- Needed: 80 a year, for the four skid ends of a survey drone that lands on tracks, stones and wet grass.
- It closes the end of a carbon tube, 10 mm outside and 8 mm bore, and is what the drone stands on.
- The tube's axis must lie 11 mm above flat ground. A metal fitting in the middle of the skid reaches 10 mm below that axis and must be clear of the ground at first contact.
- Datum: the tube's end face. The cap may cover up to 60 mm of tube inboard of it and stand out up to 10 mm.
- Load: up to 84 N standing, 142 N in a hard landing.
- It must stay on in flight, yet come off by hand when worn. Sun, rain and frost.

The cap must grip, cushion and weather well, so it is moulded in EPDM, which stands sun and ozone. The bore is 9.5 mm for a 10 mm tube and 33 mm deep. That stretch holds it without glue, and a worn cap pulls off. A 6 mm floor covers the tube's cut end and stops it at the right depth.

The standing part is 22 mm across, which sets the axis at 11 mm and keeps the middle fitting 1 mm off flat ground at first contact; a hard landing may close that gap. There the rubber is (22 - 9.5) / 2 = 6.25 mm thick, the cushion for landing. Toward the mouth it slims to 15 mm and toward the closed end to 16 mm, with rounded slopes that slide over grass. A shallow groove runs round the middle of the thick part.

The mould parts along the cap's length, so neither the swelling nor the groove is an undercut. A core pin forms the bore and draws out of the mouth.

The model, in build123d:

```python
"""Foot cap, mouth at z = 0 and closed end up. The tube's end face, the brief's datum, lies at z = 33."""

from build123d import *

FOOT_D = 22
END_D = 10
FOOT_L = 39
FOOT_FLOOR = 6
RUBBER_GRIP = 0.5


def outline(corners):
    """A face through corners (x, y, radius)."""
    with BuildSketch() as face:
        Polygon(*[c[:2] for c in corners], align=None)
        for x, y, r in corners:
            if r:
                fillet(face.vertices().sort_by_distance((x, y, 0))[0], r)
    return face.sketch if face.sketch.faces()[0].normal_at().Z > 0 else Sketch([-f for f in face.sketch.faces()])


r, bore = FOOT_D / 2, (END_D - RUBBER_GRIP) / 2
with BuildPart() as cap:
    revolve(Plane.XZ * outline([(bore, 0, 0), (7.5, 0, 1), (7.5, 4, 1), (r, 9, 5), (r, 18, 1), (r - 1.5, 19.5, 0.6), (r, 21, 1), (r, 29, 5), (8, 33, 1), (8, FOOT_L, 3), (0, FOOT_L, 0),
                                (0, FOOT_L - FOOT_FLOOR, 0), (bore, FOOT_L - FOOT_FLOOR, 0)]), Axis.Z)

result = cap.part
```
